These discs carry a hinged hand plate, one on each side, and one of them holds the spring plunger that locks its angle; 1,200 are needed a year, all alike. From the pivot axis, with x towards the fingers, a stub axle with an 8.02 mm spigot, 4.5 mm long, is pressed in at the centre, and the plunger's M10 x 1 body sits 25 mm out, 45 degrees below x, where it takes 600 N when a strong wrist puts 15 N m on the hand plate. A steel cross-bar, 20 mm wide and 4.76 mm thick, ends flush with the disc's outer face, its rear edge at x = 34 mm and its underside 14.2 mm up. A lever plate 24 mm wide is welded on the outer face, from x = -29 to 55 mm, centred 15 mm up; its round boss, 24 mm across, lies over the pivot and has an 8.5 mm hole there.

The plunger fixes both thickness and diameter. In 4.76 mm of S355 steel, M10 x 1 gets about four full turns between its lead-ins, and a 68 mm disc leaves a 4 mm rim outside the thread.

A short arm grows out of the disc to x = 42 mm, with a step cut at x = 34 mm. The cross-bar lies on the arm for 8 mm and butts against the step, so it places itself at the right height and distance for welding.

The 8 mm centre hole takes the axle's spigot as a press fit. It is reamed after welding, in line with the hole on the other side, and the plunger's hole is tapped then as well. Lead-ins on both faces let the same blank serve left and right.

Behind the lever, which covers it, a 42 x 13 mm slot takes out about 19 g.

The model, in CadQuery:

```python
"""Outer disc. The bearer lies in the corner of its arm."""

import math
import cadquery as cq

PLATE_T = 4.76
PADDLE_T = 3.04
WELD_GAP = 0.1
LEAD_IN = 0.4  # chamfer at the mouths of seats
PILOT_D = 8
DISC_D = 68
INDEX_R, INDEX_ANGLE = 25, -45  # the plunger's place, from the lever
LEVER_Z = 15
PADDLE_Z = 22
BEARER_X, BEARER_W = 44, 20  # the bar under the plate
BEARER_Z = PADDLE_Z - PADDLE_T - PLATE_T  # its underside
SEAT_L, SEAT_Z = 8, 7  # the disc's arm on which it lies, behind the lever
DISC_SLOT_L, DISC_SLOT_W = 42, 13  # lightens the disc behind the lever
PLUNGER_D = 10  # body's thread


def sin(degrees):
    return math.sin(math.radians(degrees))


def cos(degrees):
    return math.cos(math.radians(degrees))


PLUNGER_AT = (INDEX_R * cos(INDEX_ANGLE), INDEX_R * sin(INDEX_ANGLE))

corner, top = BEARER_X - BEARER_W / 2, BEARER_Z + PLATE_T - WELD_GAP
arm = (
    cq.Workplane("XY")
    .polyline([(0, SEAT_Z), (corner + SEAT_L, SEAT_Z), (corner + SEAT_L, BEARER_Z), (corner, BEARER_Z), (corner, top), (0, top)])
    .close()
    .extrude(PLATE_T)
)
disc = (
    cq.Workplane("XY")
    .circle(DISC_D / 2)
    .extrude(PLATE_T)
    .union(arm)
    .faces(">Z")
    .workplane(origin=(0, 0, 0))
    .pushPoints([(0, LEVER_Z)])
    .slot2D(DISC_SLOT_L, DISC_SLOT_W)
    .cutThruAll()
    .pushPoints([(0, 0)])
    .hole(PILOT_D)
    .pushPoints([PLUNGER_AT])
    .hole(PLUNGER_D)  # M10 x 1
)

# either face may lie outward, so the holes have a lead-in at both ends
result = (
    disc.edges("%CIRCLE")
    .filter(lambda e: e.radius() < DISC_SLOT_W / 2 - LEAD_IN)
    .chamfer(LEAD_IN)
)
```
